- Joins a cable terminal to a relay in a three-phase meter: 80 A lasting, 2.4 kA for 10 ms.
- Datum: axis of the M4 screw that clamps it to the relay's blade; distances run toward the terminal.
- Relay blade: 8 wide, 3 thick, under the bar from -4.8 to 4.5. The relay's body begins at -4.8.
- Current transformer: bore 9 mm, from 4.9 to 15.9. The bar is threaded through it.
- Terminal: block 11 wide, standing on the bar from 18.7 to 32.7; brazed.
- Bars of other phases lie beside it at 15.5 mm pitch, with 5.5 mm of air required.
- Current density: 3.5 A/mm2 or less in the free length.
- 300,000 a year, with the same piece on both sides of the relay.

80 A at 3.5 A/mm2 needs 23 mm2. A section of 8 x 3 mm gives 24 mm2, or 3.3 A/mm2. Its diagonal, 8.5 mm, passes the 9 mm bore, and 7.5 mm of air remains to the next bar.

Copper ETP conducts best for its price. The bar is sheared from strip of the finished width, so only its length is cut: 35 mm, straight, from -4.3 to 30.7. That leaves 12 mm of lap under the terminal for brazing and 0.5 mm to the relay's body.

The screw hole is 4.3 mm and leaves 1.85 mm of copper on each side. That is less than the thickness, and a punch would bulge the edges, so the hole is drilled in a jig. The narrow section there, 11 mm2, lies on the relay's blade, which shares the current.

In a fault the free length sees 100 A/mm2 for 10 ms and warms by about 0.5 K. Tin keeps the contact face clean.

The part in OpenSCAD (millimetres):

```openscad
// Phase bar. Its underside, which lies on the relay's blade, is at z = 0.
// The screw's axis, from which the brief measures, stands at y = -2.3; the terminal lies toward -y.

$fn = 96;

bar_w = 8;
bar_t = 3;
bar_y = [-33, 2];
bar_hole = 4.3;
bolt_y = -2.3;
eps = 0.01;

difference() {
    translate([-bar_w / 2, bar_y[0], 0])
        cube([bar_w, bar_y[1] - bar_y[0], bar_t]);
    translate([0, bolt_y, -eps])
        cylinder(d = bar_hole, h = bar_t + 2 * eps);
}
```
